A quadcopter's arm is a tube split into upper and lower halves, with a window through its sides. This piece lines the window, hides the leads above and below it, and dresses the screw post in its middle. Sizes in mm, from the arm's axis, which rises 6° outward.

- Tube: 7.25 inside radius.
- Window: 40 to 95.7 from the aircraft's centre along the axis, 9.4 high, corners 3.8.
- Upper half's post: vertical, 3.6 across, at 66.3 from the centre measured level (66.7 along the axis), ending 0.9 below the axis.
- Lower half's post: 5.3 across, same place, from 0.3 below the axis down. It may sit 0.2 off along the arm.
- Lamp lens: 4.6 high, enters through the window's outer end.
- It must stay on the upper half while the arm is still open.
- No flight load. 240,000 a year; tools with two slides at most.

The liner is an ABS frame about 1 mm thick that follows the window and stops 0.1 mm short of the tube's wall. It parts on the arm's centre plane, with draft to both sides.

The post is 7.7 mm across and flares into both rails, so the screw and both frame posts disappear inside it. Its bore is stepped. Above, 3.54 mm grips the 3.6 mm post over about 2 mm, enough to hold the piece until the lower half shuts it in. Below, the bore is 5.5 mm wide but 5.8 mm long, so a lower post that sits 0.2 mm off still enters. That leaves at least 0.8 mm of wall at the bore's ends. One slide from above and one from below form it, which uses up the two allowed.

The outer end has a gap 4.8 mm high for the lens.

The model, in FreeCAD:

```python
"""Middle piece. The liner of an arm's window: it covers the leads in the rails, and its post hides a screw.

The arm runs along +x from the aircraft's centre, and z is the height above the feet: the arm's axis starts at z = 45.6.
"""

import math
import FreeCAD as App
import Part
from FreeCAD import Vector

WALL = 1.0
DRAFT = 0.6
BOSS_D = 3.6
WELL_BOSS_D = 5.3
GRIP = 0.06  # interference of a push fit whose piece is then shut in
PLAY = 0.2  # of a moulded spigot or slot
REACH = 122.5
ARM_R, ARM_Z, ARM_RISE = 8.25, 45.6, 6
WINDOW_FROM, WINDOW_TO, WINDOW_H, WINDOW_R = 40, 95.7, 9.4, 3.8
POST_AT, POST_D, POST_FLARE = 66.3, 7.7, 3.2
ARM_JOINT = 0.9  # the bosses meet this far under the parting
ARM_SLOT = 0.3  # the arm's halves shrink unequally, so the bore for the lower post is this much longer than wide
LENS_H = 4.6


def tan(degrees):
    return math.tan(math.radians(degrees))


def slot(length, width, at):
    """A slot along x, with its ends' centres length apart."""
    u, r = length / 2, width / 2
    a, b, c, d = (at + Vector(x, y, 0) for x, y in ((-u, r), (-u, -r), (u, -r), (u, r)))
    return Part.Wire([
        Part.Arc(a, at + Vector(-u - r, 0, 0), b).toShape(),
        Part.LineSegment(b, c).toShape(),
        Part.Arc(c, at + Vector(u + r, 0, 0), d).toShape(),
        Part.LineSegment(d, a).toShape(),
    ])


ARM = App.Placement(Vector(0, 0, ARM_Z), App.Rotation(Vector(0, 1, 0), -ARM_RISE))  # x along the arm's axis


def arm_height(r):
    return ARM_Z + r * tan(ARM_RISE)


def window(grow, y):
    """The window's outline, across the arm at y."""
    r = WINDOW_R + grow
    u0, u1, v = WINDOW_FROM + WINDOW_R, WINDOW_TO - WINDOW_R, WINDOW_H / 2 - WINDOW_R
    corners = []
    for cu, cv, start in ((u1, v, 0), (u0, v, 90), (u0, -v, 180), (u1, -v, 270)):
        angles = [math.radians(start + turn) for turn in (0, 45, 90)]
        corners.append([Vector(cu + r * math.cos(a), y, cv + r * math.sin(a)) for a in angles])
    edges = []
    for k, corner in enumerate(corners):
        edges.append(Part.Arc(*corner).toShape())
        edges.append(Part.LineSegment(corner[2], corners[(k + 1) % 4][0]).toShape())
    return Part.Wire(edges)


half = WINDOW_H / 2
lean = ARM_R * tan(DRAFT)

# The liner is drawn along x, then set on the arm's axis
outer = [Part.makeLoft([window(WALL - 0.05, 0), window(WALL - 0.05 - lean, way * ARM_R)], True, True) for way in (1, -1)]
inner = [Part.makeLoft([window(-0.12, way * ARM_R), window(-0.12 - lean, 0)], True, True) for way in (1, -1)]
liner = outer[0].fuse(outer[1]).removeSplitter()
for opening in inner:
    liner = liner.cut(opening)

# The post, flared into both rails
r, flare = POST_D / 2, POST_FLARE
neck, bend = (r, half - flare), (r + 0.3 * flare, half - 0.28 * flare)
rim, top = (r + 0.85 * flare, half + 0.1), half + 0.4
flared = Part.Wire([
    Part.LineSegment(Vector(0, 0, -top), Vector(rim[0], 0, -top)).toShape(),
    Part.LineSegment(Vector(rim[0], 0, -top), Vector(rim[0], 0, -rim[1])).toShape(),
    Part.Arc(Vector(rim[0], 0, -rim[1]), Vector(bend[0], 0, -bend[1]), Vector(neck[0], 0, -neck[1])).toShape(),
    Part.LineSegment(Vector(neck[0], 0, -neck[1]), Vector(neck[0], 0, neck[1])).toShape(),
    Part.Arc(Vector(neck[0], 0, neck[1]), Vector(bend[0], 0, bend[1]), Vector(rim[0], 0, rim[1])).toShape(),
    Part.LineSegment(Vector(rim[0], 0, rim[1]), Vector(rim[0], 0, top)).toShape(),
    Part.LineSegment(Vector(rim[0], 0, top), Vector(0, 0, top)).toShape(),
    Part.LineSegment(Vector(0, 0, top), Vector(0, 0, -top)).toShape(),
])
column = Part.Face(flared).revolve(Vector(0, 0, 0), Vector(0, 0, 1), 360)
along = POST_AT / math.cos(math.radians(ARM_RISE)) - 0.16
liner = liner.fuse(column.translated(Vector(along, 0, 0))).removeSplitter()
arm_tube = Part.makeCylinder(ARM_R - WALL - 0.1, REACH - 11 - 9.5, Vector(9.5, 0, 0), Vector(1, 0, 0))
liner = liner.common(arm_tube).transformed(ARM.toMatrix())

# Its stepped bore grips the upper boss until the lower frame shuts it in; the gap in the outer end takes the lens
post = Vector(POST_AT, 0, arm_height(POST_AT))
well_d = WELL_BOSS_D + PLAY
well = Part.makeLoft([
    slot(ARM_SLOT, well_d + 2 * 7.8 * tan(DRAFT), post + Vector(0, 0, -8)),
    slot(ARM_SLOT, well_d, post + Vector(0, 0, -0.2)),
], True, True)
grip = Part.makeCylinder((BOSS_D - GRIP) / 2, 2 + ARM_JOINT, post + Vector(0, 0, -ARM_JOINT))
bore_r = (BOSS_D + 0.1) / 2
bore = Part.makeCone(bore_r, bore_r + 6.1 * tan(DRAFT), 6.1, post + Vector(0, 0, 1.9))
gap = Part.makeBox(4, 20, LENS_H + 0.2, Vector(WINDOW_TO - 2, -10, -LENS_H / 2 - 0.1)).transformed(ARM.toMatrix())
for tool in (well, grip, bore, gap):
    liner = liner.cut(tool)

result = liner.removeSplitter()
Part.show(result)
```
